A 400 V conductor leaves an oil-filled transformer tank through a hole in the steel wall. An outer insulator covers it on the air side. Design its counterpart on the oil side. Distances are from its seat, a 2 mm cushion on the inside of the wall.
- Wall hole: 45 mm. Cushion: 70 mm outside diameter.
- The outer insulator's spigot, 44 mm in diameter, comes through the hole and reaches 10 mm past the seat. It must not take the clamping force.
- Conductor: a 20 mm stem with a 40 mm collar, whose face is 55 mm from the seat. Next to the collar is a pilot 21.7 mm in diameter and 6 mm long, which this part must centre within 0.2 mm.
- A nut outside the tank pulls the collar toward the wall, so the part is always in compression.
- 361 A steady; oil from -45 to about 100 °C, for decades.
- 1200 a year.

The part is squeezed for decades in hot oil. A plastic would creep and let the joint slacken; porcelain does not, and compression is the load it bears best. It is turned before firing. Firing shrinks it, so the recess and the bore are ground afterwards, in line with each other.

The body is 55 mm long and takes the collar on its end face. The 22 mm bore leaves 0.15 mm round the pilot and so centres the stem.

At the wall end a recess 45 mm wide and 14 mm deep takes the spigot, with 0.5 mm round it and 4 mm beyond its tip. The force therefore goes into the wall and not from porcelain to porcelain. The overlap also closes the straight path from the hole's edge to the stem.

The outside is 70 mm at the seat, matching the cushion, and narrows to 50 mm. From collar to wall the surface path is about 60 mm. The outer edges are rounded, as sharp ones chip.

CAD program (CadQuery, mm):

```python
"""Inner insulator."""

import cadquery as cq

LV_HOLE = 45
PORCELAIN_D = 70
PORCELAIN_IN = 55
PORCELAIN_BORE = 22
RECESS_L = 14

r = PORCELAIN_D / 2

body = (
    cq.Workplane("XZ")
    .polyline([(0, 0), (r, 0), (r, 22), (25, 32), (25, PORCELAIN_IN), (0, PORCELAIN_IN)])
    .close()
    .revolve(360, (0, 0), (0, 1))
)
body = body.edges("%CIRCLE").filter(lambda e: 20 < e.Center().z < 40).fillet(5)
body = body.edges("<Z or >Z").fillet(2)

recess = cq.Workplane("XY").circle(LV_HOLE / 2).extrude(RECESS_L).faces(">Z").edges().fillet(2)

result = body.cut(recess).faces(">Z").workplane().hole(PORCELAIN_BORE)
```
